Behind the ball tube of a serving robot stands a second, thinner upright. It steadies the housing of the head's turning drive, and three cables run up inside it.

Heights are from the underside of the 2 mm steel deck that it stands on. The deck's hole is 16.2 mm round with a flat 7.3 mm from its centre, toward the rear. A collar surrounds the post near height 84 and the housing near 317; each holds it with one M3 screw from the rear. Both leave room for up to 18.2 mm across. The post should end at about 332, inside the housing.

The cables are up to 3.5 mm thick and go in with their plugs fitted, 9.8 x 4.5 mm at most. A slit grommet is then pushed into each end of the post, to guard them from its edge. The drive's 0.8 N m peak, 100 mm away, pushes the top sideways with 8 N. The post is visible. Volume: 2,000 a year.

The plugs decide the bore. A 9.8 x 4.5 mm plug has a diagonal of 10.8 mm, so 12 mm lets it through. With a 3 mm wall the outside is 18 mm, which fits the housing and gives an M3 screw six turns of thread.

The load is light: 8 N at 233 mm above the lower screw is 1.9 N m, which stresses the tube by only about 4 MPa.

The foot is turned down to a 16 mm spigot, 2 mm long, so the post stands on the deck by its shoulder while the spigot fills the hole. A milled flat on the spigot matches the one in the deck. It turns the post the right way, so both tapped holes face the rear and meet their screws.

Aluminium tube needs only end turning, one flat and two holes. The outer edges are chamfered, and anodising finishes the visible surface. The bore's ends stay square and are only deburred: grommets for a 12 mm bore cover them, and must be in place before the robot runs.

The part in CadQuery (millimetres):

```python
"""Rear post. Steadies the pan housing, and carries its leads."""

import cadquery as cq

BOX_H = 240
DECK_T = 2
COLLAR_SCREW_Z = 324
UPRIGHT_D = 18
UPRIGHT_WALL = 3
UPRIGHT_TOP = 572
UPRIGHT_SPIGOT = (16, 7.2)
UPRIGHT_EDGE = 0.5
UPRIGHT_SCREW_Z = 557

r, bore, spigot, edge, top = UPRIGHT_D / 2, UPRIGHT_D / 2 - UPRIGHT_WALL, UPRIGHT_SPIGOT[0] / 2, UPRIGHT_EDGE, UPRIGHT_TOP - BOX_H

post = (
    cq.Workplane("XZ")
    .polyline([
        (bore, 0),
        (spigot - edge, 0),
        (spigot, edge),
        (spigot, DECK_T),
        (r - edge / 2, DECK_T),
        (r, DECK_T + edge / 2),
        (r, top - edge),
        (r - edge, top),
        (bore, top),
    ])
    .close()
    .revolve(360, (0, 0, 0), (0, 1, 0))
)

# flat on the spigot
flat = (
    cq.Workplane("XY")
    .box(2 * r, r - UPRIGHT_SPIGOT[1], DECK_T, centered=(True, False, False))
    .translate((0, UPRIGHT_SPIGOT[1], 0))
)

# screw holes, through the +y wall only
screws = (
    cq.Workplane("XZ")
    .pushPoints([(0, z - BOX_H) for z in (COLLAR_SCREW_Z, UPRIGHT_SCREW_Z)])
    .circle(3 / 2)
    .extrude(-UPRIGHT_D)
)

result = post.cut(flat).cut(screws)
```
